- Closes the end of a pivot in a robot arm's fork and clamps the bearings' inner parts together through the fork's cheek.
- Cheek: 25 mm steel plate with a flat outer face at least 48 mm in radius round the pivot, and a 40 mm bore with a small lead-in.
- The shaft in that bore ends 2 to 4 mm below the cheek's face and has an M12 thread in its end.
- Clamping force: 37 kN.
- Another moving part passes 13 mm outside the cheek's face; nothing may stand out further.
- Dusty hall. Fitters remove it to renew bearings.
- 840 a year.

It is a thick disc that bridges the bore and pulls the shaft's thread toward itself. I turn it from C45 bar, 84 mm across and 10 thick, and blacken it.

The shaft ends at least 2 mm short, so the cap bears on the cheek alone and the clamp can't be lost against the shaft. The contact ring from 41 to 83 mm keeps the pressure at 9 MPa.

With 13 mm of room a normal screw head won't fit on top. The M12 screw is countersunk flush, and 3 mm of clearance remains. The screw pulls at a radius of about 10 mm and the cheek supports at 20.5. That bends the ring with 37 kN x 10.5 mm / 2π = 62 N m. The full-thickness part outside the countersink takes it at about 130 MPa on average. The stress rises inward, to about 240 MPa at the countersink's edge, and C45 bar of this size yields at about 300.

The outer edge has a 2 mm chamfer.

CAD program (CadQuery, mm):

```python
"""Pivot cap."""

import cadquery as cq

CLEAR = {3: 3.4, 4: 4.5, 5: 5.5, 6: 6.6, 8: 9, 10: 11, 12: 13.5, 16: 17.5, 20: 22}
LEAD_IN = 0.5  # chamfer on the outer edge of the face that lies on the cheek
CAP_D, CAP_T = 84, 10


def countersunk(workplane, d):
    """For a screw to ISO 10642."""
    return workplane.cskHole(CLEAR[d], 2 * 1.12 * d, 90)


d = CAP_D
thickness = CAP_T
screw = 12
edge = 2

cap = (
    cq.Workplane("XY")
    .circle(d / 2)
    .extrude(thickness)
    .faces("<Z")
    .edges()
    .chamfer(LEAD_IN)
    .faces(">Z")
    .edges()
    .chamfer(edge)
)
cap = countersunk(cap.faces(">Z").workplane(), screw)

result = cap
```
